Two stays, 100 a year, hold the plastic front panels of a yard vehicle off a steel plate behind them. A shoulder screw passes through the stacked panels, whose outer face stands 11.5 mm in front of the stay and the rearmost of which has a 12 mm hole; its 8 mm shoulder must bottom on the stay, and its M6 thread reaches 10 mm further. From that seat it is 94 mm along the screw's axis to the plate, whose face lies about 3 degrees off square to the screw, and a person leaning on the panels may push sideways with 200 N in any weather.

A plain bar does this job: the screw needs a thread and a flat seat, and the plate needs something to weld to. I saw it from 16 mm round bar in S235. That is 4 mm wider than the rearmost panel's hole, so this panel still has a ring to rest on. Bare S235 rusts outdoors, so the stay is painted together with the plate once it is welded on, with a plug in its thread.

The far end is sawn on the slant, 3 degrees, so that it meets the plate without a gap and points the screw square to the panels. The thread is 17 mm deep for 10 mm of screw, so the shoulder always bottoms before the thread does.

Leaning on the outer panel bends the bar at its foot with 200 × (94 + 11.5) / 402 = 52 N/mm², which mild steel takes easily.

The part in build123d (millimetres):

```python
"""Nose stay."""

from functools import cache
from build123d import *

X = Vector(1, 0, 0)
Y = Vector(0, 1, 0)
Z = Vector(0, 0, 1)
SIDES = (1, -1)  # left, right
UPWARD = (Align.CENTER, Align.CENTER, Align.MIN)
CUT = Mode.SUBTRACT
PITCH = {3: 0.5, 4: 0.7, 5: 0.8, 6: 1, 8: 1.25, 10: 1.5, 12: 1.75, 14: 1.5, 16: 2, 20: 1.5}
FRONT_Y = 80
POST = (40, 40, 3)
FRONT_RAIL_X = 90
NOSE_Y = -265
TOWER_TOP = 635
PLATE_T = 5
WALL = 3
LAP = 3.5
CORNER_INSET = 8.5
BODY_REAR, BODY_FOOT = 640, 150
TOP_Z, TOP_RISE = 918, 0.07  # the top at y = 0, and its rise to the rear
CAGE = [
    [(0, -459, BODY_FOOT, 8), (122, -435, BODY_FOOT, 8), (505, -176, BODY_FOOT, 90), (547, 110, BODY_FOOT, 130), (549, 285, BODY_FOOT, 30), (549, BODY_REAR, BODY_FOOT, 0)],
    [(0, -368, 672, 8), (224, -332, 672, 8), (478, -160, 684, 90), (540, 110, 698, 130), (549, 285, 708, 30), (549, BODY_REAR, 716, 0)],
    [(0, -242, 699, 110), (231, -200, 699, 50), (372, -120, 706, 80), (506, 140, 719, 120), (538, 300, 733, 30), (543, BODY_REAR, 742, 0)],
    *[[(x, y, TOP_Z + TOP_RISE * y, blend) for x, y, blend in row] for row in (
        [(0, -152, 100), (210, -118, 40), (300, -58, 55), (440, 165, 110), (474, 310, 30), (484, BODY_REAR, 0)],
        [(0, -102, 90), (190, -72, 35), (264, -22, 45), (394, 184, 100), (424, 315, 30), (434, BODY_REAR, 0)])],
]
CAGE_BLENDS = [0, 10, 13, 20, 0]  # at the foot, shoulder, waist, top edge and crown
LAMP_PLATE_Y = FRONT_Y - 20 - PLATE_T
FRONT_PLATE_Y = NOSE_Y - 23
WING_X = 119
WING_ANGLE = 34
CORNER_SCREW_AT = (118, 122)
FASCIA_SCREW = (139, -189, 767)
FENDER_TOP_SCREW = (307, -76, 859)
FENDER_FRONT_SCREW = (198, -361, 482)
COWL_SCREW = (FRONT_RAIL_X, 130, 927)
STAY_D, STAY_SAG = 16, 0.3  # the bar's diameter; the sag is for the Fender stay only


def facing(at, way, x=None):
    """The place at a point whose z points that way."""
    way = Vector(way).normalized()
    x = Vector(x or (Y if abs(way.X) > 0.9 else X))
    return Plane(at, x_dir=x - way * x.dot(way), z_dir=way).location


def front_plane(y):
    """Sketches in x and z; what is extruded from it grows forward."""
    return Plane.XZ.offset(-y)


def flat(z):
    return Plane.XY.offset(z)


def rods(points, way, d, length, mode=Mode.ADD):
    with Locations(*[facing(p, way) for p in points]):
        Cylinder(d / 2, length, align=UPWARD, mode=mode)


def spans(points, blends):
    """A polyline with its corners rounded, as the control points of straight and curved spans in turn."""
    out, start = [], points[0]
    for before, corner, after, blend in zip(points, points[1:], points[2:], blends[1:]):
        a, b = (corner + (p - corner) * min(blend / (p - corner).length, 0.48) for p in (before, after))
        out += [[start, a], [a, corner, b]]
        start = b
    return out + [[start, points[-1]]]


@cache
def front_body(inset=0, runs_on=None):
    """The front body as one solid, so far inside its outer face. The "shelf" or the "wall" above it may run on past the waist."""
    rows = [[(-x, y, z, b) for x, y, z, b in row[:0:-1]] + row for row in CAGE]
    rings = [[p for k, span in enumerate(spans([Vector(v[:3]) for v in row], [v[3] for v in row])) for p in span[bool(k):]] for row in rows]
    if runs_on:
        moved, start, share = {"shelf": ((2, 3, 4), 1, 0.6), "wall": ((0, 1, 2), 3, 0.25)}[runs_on]
        shifts = [(waist - p) * share for waist, p in zip(rings[2], rings[start])]
        rings = [[p + Vector(s.X, s.Y, s.Z * (0 < k < 3)) for p, s in zip(ring, shifts)] if k in moved else ring for k, ring in enumerate(rings)]
    net = [[p for k, span in enumerate(spans(column, CAGE_BLENDS)) for p in span[bool(k):]] for column in zip(*rings)]

    def inward(i, j):
        across = [(net[b][j] - net[a][j]).normalized() for a, b in ((i - 1, i), (i, i + 1)) if a >= 0 and b < len(net)]
        upward = [(net[i][b] - net[i][a]).normalized() for a, b in ((j - 1, j), (j, j + 1)) if a >= 0 and b < len(net[0])]
        normals = [v.cross(u).normalized() for u in across for v in upward]
        mean = sum(normals, Vector()).normalized()
        way = mean * (len(normals) / sum(n.dot(mean) for n in normals))
        return Vector(way.X, way.Y * (0 < i < len(net) - 1), way.Z * (j > 0))

    net = [[p + inward(i, j) * inset for j, p in enumerate(column)] for i, column in enumerate(net)]
    for column in net:
        for p in column[-3:]:
            p.Z = TOP_Z + TOP_RISE * p.Y - inset
    cuts = lambda count: [(a, a + n) for start in range(0, count, 3) for a, n in ((start, 2), (start + 1, 3)) if a + n <= count]
    curve = lambda points: [Edge.make_bezier(*points[a:b]) for a, b in cuts(len(points))]
    faces = [Face.make_bezier_surface([column[c:d] for column in net[a:b]]) for a, b in cuts(len(net)) for c, d in cuts(len(net[0]))]
    foot, crown = (Edge.make_line(net[0][j], net[-1][j]) for j in (0, -1))
    faces += [Face(Wire([*curve([column[j] for column in net]), line])) for j, line in ((0, foot), (-1, crown))]
    faces.append(Face(Wire([*curve(net[0]), crown, *curve(net[-1]), foot])))
    return Solid(Shell(faces)).fix()


def flipped(points, side):
    return [(side * x, *rest) for x, *rest in points]


@cache
def on_body(near, inset=0):
    """The places on the left and right of the front body that are nearest a point, with z pointing out."""
    beside = lambda face: all(min(ends) - 30 < value < max(ends) + 30 for value, ends in zip(near, zip(*map(tuple, face.vertices()))))
    face = front_body().faces().filter_by(beside).sort_by(lambda face: face.distance_to(near))[0]
    at = face.closest_points(near)[0]
    out = face.normal_at(at)
    return [facing(flipped([at - out * inset], s)[0], flipped([out], s)[0], Z.cross(Vector(flipped([out], s)[0])) if out.Z < 0.9 else X) for s in SIDES]


CORNERS = on_body(FENDER_FRONT_SCREW, CORNER_INSET)
WINGS = [facing((s * WING_X, FRONT_PLATE_Y, 0), (-Y).rotate(Axis.Z, s * WING_ANGLE), X.rotate(Axis.Z, s * WING_ANGLE)) for s in SIDES]
corner_point = lambda k, u, v: CORNERS[k] * Pos(SIDES[k] * u, v, 0)
STAYS = {"Fascia stay": (on_body(FASCIA_SCREW, LAP + WALL), [front_plane(LAMP_PLATE_Y)] * 2),
         "Fender stay": (on_body(FENDER_TOP_SCREW, LAP + WALL + STAY_SAG), [front_plane(LAMP_PLATE_Y)] * 2),
         "Cowl stay": (on_body(COWL_SCREW, LAP + WALL), [flat(TOWER_TOP + POST[1])] * 2),
         "Nose stay": ([corner * Pos(0, 0, -WALL) for corner in CORNERS], [Plane(wing) for wing in WINGS]),
         "Corner stay": ([corner_point(k, *CORNER_SCREW_AT) * Pos(0, 0, -WALL) for k in (0, 1)], [Plane(wing) for wing in WINGS])}
ORIGIN = [(0, 0, 0)]


def blind_thread(points, way, d, depth):
    """A tapped hole, with the drill's room under it."""
    rods(points, way, d, depth, CUT)
    rods(points, way, d - PITCH[d], depth + 2 * PITCH[d], CUT)


def stay_place(name, k):
    seat, face = (Plane(pair[k]) if isinstance(pair[k], Location) else pair[k] for pair in STAYS[name])
    return facing(seat.origin, -seat.z_dir, face.z_dir)


def stay(name):
    """A round bar, tapped for a panel's screw and sawn off on the slant where it meets the frame."""
    Cylinder(STAY_D / 2, 400, align=UPWARD)
    split(bisect_by=Plane(stay_place(name, 0).inverse() * STAYS[name][1][0].location), keep=Keep.TOP)
    blind_thread(ORIGIN, Z, 6, 17)


with BuildPart() as part:
    stay("Nose stay")

result = part.part
```
